- Two of these carry a travelling carriage on two parallel shafts; one also takes the drive nut. A single design should serve both places.
- Datum: the lead screw's axis.
- Ball bushes, 28 mm outside and 37 long, sit at x ±60 on the screw's level. Retaining-ring grooves leave 23.3 mm between their inner edges.
- The 8 mm screw passes through. Its nut has a 10.2 mm barrel, a 22 mm flange and four M3 screws on a 16 mm circle.
- The carriage plate lies 20 mm below the axis, with M5 screws at x ±35 and 4 mm dowels at ±20.
- A sensor flag is screwed on top, 20 mm above the axis, with M3 at x -39 seen from the rear.
- Rubber buffers of 10 mm strike the outer faces at x ±35, on the axis' level.
- Worst load: about 220 N on one bush.
- Need: 400 a year.

The bushes decide the thickness. At 23.3 mm the yoke just fills the space between their ring grooves, so two rings hold each bush with no further parts. The block is 160 × 40 mm, which leaves 6 mm of metal round the 28 mm bores at the ends, top and bottom.

I mill it from 6061-T6 flat bar. Both bush seats and the 10.4 mm nut bore are cut in one set-up, because the shafts bind if their spacing varies. The bore clears the nut's barrel by 0.2 mm and, in the other yoke, lets the screw run free.

The foot has tapped M5 holes and two dowel holes, so the plate sets the position and the screws only clamp. The flag's M3 holes are made on both sides of the top, and either yoke can go to either place. The faces between nut and bushes stay flat for the buffers.

The model, in CadQuery:

```python
"""Yoke. Carries two ball bushes; the lead screw's axis is z, its foot lies toward -y."""

import cadquery as cq

lead_in = 0.5
pitch = {3: 0.5, 4: 0.7, 5: 0.8}
shaft_x = 60
bush_d = 28
bush_span = 26.5
bush_groove = 1.6
yoke_w, yoke_h, yoke_t = 160, 40, bush_span - 2 * bush_groove
yoke_bolt_x, yoke_dowel_x = 35, 20
block_corner = 8
yoke_thread = 14
nut_thread = 8
flag_thread = 6
dowel_d = 4
dowel_l = 12
slip = 0.02
nut_barrel = 10.2
nut_circle = 16
nut_bore = nut_barrel + 0.2
flag_screw_x = -39


def blind_tapped(body, face, points, d, depth):
    """A thread, and the tap drill's hole three pitches deeper, at the points of a face."""
    body = body.copyWorkplane(face).pushPoints(points).hole(d, depth)
    return body.copyWorkplane(face).pushPoints(points).hole(d - pitch[d], depth + 3 * pitch[d])


def seat(body, face, points, d):
    """A bore with its lead-in, at the points of a face."""
    return body.copyWorkplane(face).pushPoints(points).cskHole(d, d + 2 * lead_in, 90)


top = cq.Workplane("XY", origin=(0, 0, yoke_t))
bottom = cq.Workplane(cq.Plane(origin=(0, 0, 0), xDir=(1, 0, 0), normal=(0, 0, -1)))
foot = cq.Workplane("XZ", origin=(0, -yoke_h / 2, yoke_t / 2))
back = cq.Workplane(cq.Plane(origin=(0, yoke_h / 2, yoke_t / 2), xDir=(1, 0, 0), normal=(0, 1, 0)))

yoke = (
    cq.Workplane("XY")
    .rect(yoke_w, yoke_h)
    .extrude(yoke_t)
    .edges("|Z and >Y")
    .chamfer(block_corner)
)
for face in (top, bottom):
    yoke = seat(yoke, face, [(-shaft_x, 0), (shaft_x, 0)], bush_d)

yoke = seat(yoke, top, [(0, 0)], nut_bore)
nut_r = nut_circle / 2
yoke = blind_tapped(yoke, top, [(nut_r, 0), (0, nut_r), (-nut_r, 0), (0, -nut_r)], 3, nut_thread)

yoke = blind_tapped(yoke, foot, [(-yoke_bolt_x, 0), (yoke_bolt_x, 0)], 5, yoke_thread)
yoke = (
    yoke.copyWorkplane(foot)
    .pushPoints([(-yoke_dowel_x, 0), (yoke_dowel_x, 0)])
    .hole(dowel_d + slip, dowel_l / 2 + 1)
)

yoke = blind_tapped(yoke, back, [(flag_screw_x, 0), (-flag_screw_x, 0)], 3, flag_thread)

result = yoke
```
